Background: a vacuum gripper on a palletizing arm lowers two suction cups onto a 25 kg bag, then draws the bag up against a fixed surface, so that it can't swing during the move. This part is that surface.

Requirements, measured from the gripper's centre:
- Cups: lips 152 mm across, at x = ±118 mm. Over a stroke of 50 mm they pass through this part, and their carrier plate, 392 × 132 mm, comes level with it.
- Four upright stays hold it from above, at x = ±198, y = ±154 mm. Each is 50 × 12 mm and has two M6 threads, 13 mm deep and 32 mm apart along x.
- The bag is about 600 × 400 mm, of film that tears on sharp edges.
- The cylinders can pull the bag up with 1,260 N.
- Its weight counts against the arm's payload.
- 500 a year.

A bag bulges up between its supports, so it is steadied best near its edges. An open frame of 450 × 330 mm does that, while staying inside the bag's own outline.

The window is 408 × 272 mm. That leaves 8 mm beside the carrier plate at each end and 10 mm beside the cups' lips. The remaining border is 21 mm wide at the ends and 29 mm along the sides, where the stays stand.

I take 10 mm aluminium 6061. It is light, and 1,260 N shared among four stays bends it little. Eight 6.6 mm holes let M6 screws go up into the stays, two per stay, so that none can twist. In plain holes the heads of socket screws would stand 6 mm proud of the underside, where the bag is pulled against them and its film can tear. So each hole has a counterbore from below, 11 mm across and 6.5 mm deep, with a 0.5 mm chamfer round its rim, and the heads lie 0.5 mm inside the face. That leaves 3.5 mm of plate under the head, and an M6 × 16 screw then reaches 12.5 mm into the stay.

The frame is laser cut, with the holes drilled and counterbored in a jig. Outline and window get a 0.5 mm chamfer and rounded corners to spare the film, and anodising keeps the surface from marking the bags.

The model, in CadQuery:

```python
"""Stripper frame."""

import cadquery as cq

CLEAR = {3: 3.4, 4: 4.5, 5: 5.5, 6: 6.6, 8: 9, 10: 11, 12: 13.5, 16: 17.5, 20: 22}
COUNTERBORE = {5: 10, 6: 11, 8: 14, 10: 18, 12: 20, 16: 26}

FRAME_T = 10
CAGE = (450, 330)
GRIPPER_EDGE = 0.5
STAYS = [(198, 154), (-198, 154), (-198, -154), (198, -154)]
STAY_PITCH = 16
STAY_BOLTS = [(x + dx, y) for x, y in STAYS for dx in (-STAY_PITCH, STAY_PITCH)]
HEAD_SINK = 6.5  # the screws' heads are 6 high, and must lie inside the face that meets the bag

window = (
    cq.Workplane("XY")
    .box(408, 272, FRAME_T, centered=(True, True, False))
    .edges("|Z")
    .fillet(20)
)

frame = (
    cq.Workplane("XY")
    .box(*CAGE, FRAME_T, centered=(True, True, False))
    .edges("|Z")
    .fillet(6)
    .cut(window)
)

# stay screw heads
frame = frame.cut(
    cq.Workplane("XY").pushPoints(STAY_BOLTS).circle(COUNTERBORE[6] / 2).extrude(HEAD_SINK)
)
frame = frame.faces("<Z or >Z").edges().chamfer(GRIPPER_EDGE)

# stay screws
result = frame.cut(
    cq.Workplane("XY").pushPoints(STAY_BOLTS).circle(CLEAR[6] / 2).extrude(FRAME_T)
)
```
